A small robot's front caster swivels on this stem. Heights are from the floor.

The chassis has an upright plastic boss from 26.5 to 33.5 mm, bored 4.2, in which the stem turns freely. The acetal fork below has a boss 8 across, from 18 to 25.3, bored 3.88, and must stay fixed to the stem for good. The fork mustn't rub on the chassis or drop out when the robot is lifted. A circuit board lies at 39.

The roller's axle trails the stem by 5.5 mm. If the robot is set down nose first, the caster takes all 28 N. Hair and dust get in. We need 200,000 a year.

A 4 mm steel pin fits the bore with 0.2 mm of play. The 28 N at 5.5 mm bends it with 154 N mm, or 25 MPa, so strength isn't the issue; keeping fork and chassis apart is.

A collar 7 across and 1.2 thick fills the space between fork and chassis, from 25.3 to 26.5. It stops the fork when the stem is pressed in, and then carries the robot on a steel face.

The foot reaches down to 18.4 and is knurled for its press fit in the fork. Above the chassis boss a groove, 3.2 across and 0.65 wide, takes a standard E-clip with 0.2 mm of end play. The top ends at 36.5, clear of the board, and both ends are chamfered.

It is headed from wire with its collar, and knurl and groove are rolled. Turning would need 7 mm bar for a 4 mm pin.

The model, in CadQuery:

```python
"""Caster stem."""

import cadquery as cq

CASTER_WHEEL_D = 17
CASTER_ROOF, CASTER_TOP, STEM_D = 26.5, 33.5, 4

STEM_Z = (CASTER_WHEEL_D + 1.4, CASTER_ROOF - 1.2, CASTER_ROOF, CASTER_TOP + 0.2, CASTER_TOP + 0.85, CASTER_TOP + 3)  # foot, collar, groove, top
STEM_COLLAR, STEM_GROOVE = 7, 3.2  # groove for an E-clip DIN 6799 3.2

stem = (
    cq.Workplane("XY", origin=(0, 0, STEM_Z[0]))
    .circle(STEM_D / 2)
    .extrude(STEM_Z[5] - STEM_Z[0])
    .edges("%CIRCLE")
    .chamfer(0.3)
)
collar = (
    cq.Workplane("XY", origin=(0, 0, STEM_Z[1]))
    .circle(STEM_COLLAR / 2)
    .extrude(STEM_Z[2] - STEM_Z[1])
)
groove = (
    cq.Workplane("XY", origin=(0, 0, STEM_Z[3]))
    .circle(STEM_COLLAR / 2)
    .circle(STEM_GROOVE / 2)
    .extrude(STEM_Z[4] - STEM_Z[3])
)

result = stem.union(collar).cut(groove)
```
